This plate is the floor of a small quadcopter's centre frame and holds the lower ends of four folding-arm hinges. Sizes are from the aircraft's centre, with x towards the tail.

- Hinges: 4 mm shoulder screws at radius 114, on four arms 35 degrees either side of the cross axis. They must not rock.
- On the same four lines: M3 spacer screws at radius 80, and 5 mm plastic pegs at radius 96 whose radius may vary by 0.8.
- M3 screws pass up into the housing at (4, ±35) and (70, ±35).
- The belly cover needs M3 threads at (-13, ±35) and (55, ±35).
- A battery tray 54 wide slides through from the tail and reaches x = -22. Its two front corners are chamfered by 3.
- A 14 mm sensor looks down at (-11, -54).
- Load: 170 N in the plate's plane at each hinge, in a landing.
- Every gram counts. 60 a year.

The battery decides the outline. A crossbar and two 14 mm rails form a fork open to the tail, with 1 mm between its straight edges and the tray. Four 16 mm legs run out to the hinges.

I cut it from 2 mm 7075-T6 sheet by laser, which needs no tool at 60 a year. The pivot holes are reamed afterwards in a jig, so that the screws do not rock. With its 0.3 mm lead-in, a pivot hole bears 170 / (4 x 1.7) = 25 MPa.

Slots on the centre lines save mass. Beside the 8 mm slot a leg keeps 8 x 2 = 16 mm², so the landing load gives only 11 MPa there if it pulls along the leg. Across the leg it bends the two 4 mm strips beside the slot. At the slot's middle, 53.5 mm from the hinge, each strip carries 170 x 53.5 / 12 = 758 N, or 95 MPa, and its 85 N of shear over half of the slot's 17 mm straight adds 85 x 8.5 / (2 x 4² / 6) = 135 MPa. The sum of 230 MPa is under half of the sheet's yield strength of about 500 MPa. The outline's inside corners have a 6 mm radius, which clears the tray's chamfered corners by 0.6 mm.

The peg holes are slots of 6.6 x 5.2 mm along the legs. They accept the pegs' spread in radius, yet hold them sideways. The belly cover's threads are clinch nuts in 4.2 mm holes, because 2 mm of sheet holds too few turns of M3. They are of the hardened stainless kind, as 7075-T6 is too hard for ordinary ones.

The model, in build123d:

```python
"""Lower plate."""

import math
from build123d import *

HINGE_R = 114
SWEEP = 35  # of each arm from the cross axis
ARMS = [("front right", 90 + SWEEP, 1, 127), ("front left", 270 - SWEEP, -1, 86), ("rear left", 270 + SWEEP, 1, 3), ("rear right", 90 - SWEEP, -1, 43)]
M3_CLEAR = 3.4
CLINCH_D = 4.2
LEAD_IN = 0.3
PLATE_T = 2
SPACER_R = 80
LEG_W = 16
PEG_U = -18
PEG_D = 5
RING_R = 49
RAIL_Y, RAIL_W, RAIL_X = 35, 14, (-30, 70)  # the lower plate's fork round the battery
LEG_SLOT_R, LEG_SLOT_W, BAR_SLOT_Y, RAIL_SLOTS_X, BAR_SLOT_W = (52, 69), 8, (5, 25), [(12, 19), (39, 46)], 5  # lightening slots on the lower plate's centre lines
FRAME_SCREWS = [(x, side * RAIL_Y) for x in (4, RAIL_X[1]) for side in (1, -1)]
BELLY_SCREWS = [(x, side * RAIL_Y) for x in (-13, 55) for side in (1, -1)]
PIVOT_D = 4
CUT = Mode.SUBTRACT


def polar(radius, angle):
    return radius * math.cos(math.radians(angle)), radius * math.sin(math.radians(angle))


def lead_in(d, z, way, places=((0, 0),), plane=Plane.XY):
    """The chamfer at a hole's mouth, which opens up (1) or down (-1)."""
    with Locations(*[plane.location * Pos(x, y, z - way * LEAD_IN / 2) for x, y in places]):
        Cone(*(d / 2, d / 2 + LEAD_IN)[::way], LEAD_IN, mode=CUT)


def bar(a, b, width, mode=Mode.ADD):
    """A strip or slot with round ends, in a sketch."""
    with Locations(((a[0] + b[0]) / 2, (a[1] + b[1]) / 2)):
        SlotCenterToCenter(math.dist(a, b), width, rotation=math.degrees(math.atan2(b[1] - a[1], b[0] - a[0])), mode=mode)


def round_corners(radius):
    """Fillets the inside corners of the sketch so far."""
    offset(amount=radius)
    offset(amount=-radius)


HINGES = [Rot(0, 0, heading) * Pos(HINGE_R, 0, 0) for _, heading, _, _ in ARMS]
SPACERS = [polar(SPACER_R, heading) for _, heading, _, _ in ARMS]
PEGS = [hinge * Pos(PEG_U, 0) for hinge in HINGES]


def peg_slots():
    """They lie along the legs, so that the pegs' radius may vary."""
    with Locations(*PEGS):
        SlotOverall(PEG_D + 1.6, PEG_D + 0.2, mode=CUT)


with BuildPart() as plate:
    with BuildSketch():
        bar((RAIL_X[0], -RAIL_Y), (RAIL_X[0], RAIL_Y), RAIL_W)
        for side in (1, -1):
            bar((RAIL_X[0], side * RAIL_Y), (RAIL_X[1], side * RAIL_Y), RAIL_W)
        for _, heading, _, _ in ARMS:
            bar(polar(RING_R - 3, heading), polar(HINGE_R, heading), LEG_W)
        round_corners(6)
        for _, heading, _, _ in ARMS:
            bar(*[polar(r, heading) for r in LEG_SLOT_R], LEG_SLOT_W, CUT)
        for side in (1, -1):
            bar(*[(RAIL_X[0], side * y) for y in BAR_SLOT_Y], BAR_SLOT_W, CUT)
            for ends in RAIL_SLOTS_X:
                bar(*[(x, side * RAIL_Y) for x in ends], BAR_SLOT_W, CUT)
        with Locations(*HINGES):
            Circle(PIVOT_D / 2, mode=CUT)
        peg_slots()
        with Locations(*SPACERS, *FRAME_SCREWS):
            Circle(M3_CLEAR / 2, mode=CUT)
        with Locations(*BELLY_SCREWS):
            Circle(CLINCH_D / 2, mode=CUT)
    extrude(amount=PLATE_T)
    with Locations(*HINGES):
        lead_in(PIVOT_D, 0, -1)

result = plate.part
```
